Each of two service openings in an electrical cabinet needs a hinged door that keeps dust out.

- Opening: 485 wide × 290 high in a flat 2 mm wall. Datum: its centre, on the wall's outside face.
- Foam strip: 10 mm wide, 18 mm high when free. It seals when squeezed by about 30 % and then pushes back with 10 kPa at most. It must bear on the wall outside the opening.
- Weld-on hinges, 10 mm in diameter, with their axis 20 mm outside one upright edge of the opening and 5 mm off the wall.
- One cam lock, barrel 19 mm with 16 mm flats, cam 35 mm long. The cam must catch behind the opening's opposite edge.
- The two doors hinge on opposite sides but should be one part.
- 80 a year.

The foam sets the depth. I make the door a shallow pan of 2 mm DC01, laser cut and folded, 15 mm deep. Between its skin and the wall 13 mm remains, which squeezes the 18 mm foam by 28 %. The rim meets the wall, so the foam can't be crushed further.

The pan is 515 × 320 mm and laps the opening by 15 mm all round. The foam lies just inside the rim and bears outside the opening.

The seal is about 1.6 m long and 10 mm wide, so at 10 kPa it pushes with 160 N. One lock can hold that, because the folded rim keeps the door stiff. The lock's hole has flats against turning and sits at mid-height, 27 mm inside the opening's edge; the 35 mm cam then reaches 8 mm behind the wall.

The door is the same above and below its middle, so turned round it serves the other side.

CAD program (CadQuery, mm):

```python
"""Cabinet door. A shallow pan with its rim on z = 0; hinged at +x."""

import cadquery as cq

SKIN = 2
OPENING_X, OPENING_Z, DOOR_LAP, DOOR_DEPTH = (70, 555), (35, 325), 15, 15
DOOR_W, DOOR_H = OPENING_X[1] - OPENING_X[0] + 2 * DOOR_LAP, OPENING_Z[1] - OPENING_Z[0] + 2 * DOOR_LAP
LOCK_D = 19
LOCK_FLAT = 16
LOCK_IN = 27


def block(width, span, height, radius):
    """A block on z = 0 with its two top edges along y rounded."""
    return (
        cq.Workplane("XY")
        .box(width, span, height, centered=(True, True, False))
        .edges("|Y and >Z")
        .fillet(radius)
    )


def fold(width, span, t, r):
    """Sheet of thickness t folded down at both sides, with inside radius r; it spans a length along y."""
    return block(width, span, DOOR_DEPTH, r + t).cut(block(width - 2 * t, span, DOOR_DEPTH - t, r))


LOCK_X = DOOR_LAP + LOCK_IN - DOOR_W / 2

bend = 2 * SKIN
part = fold(DOOR_W, DOOR_H - 2 * bend, SKIN, SKIN).union(
    fold(DOOR_H, DOOR_W - 2 * bend, SKIN, SKIN).rotate((0, 0, 0), (0, 0, 1), 90)
)

lock_plane = cq.Workplane("XY", origin=(LOCK_X, 0, DOOR_DEPTH - SKIN))
lock_hole = (
    lock_plane.circle(LOCK_D / 2 + 0.1)
    .extrude(SKIN)
    .intersect(lock_plane.rect(2 * LOCK_D, LOCK_FLAT + 0.2).extrude(SKIN))
)

result = part.cut(lock_hole)
```
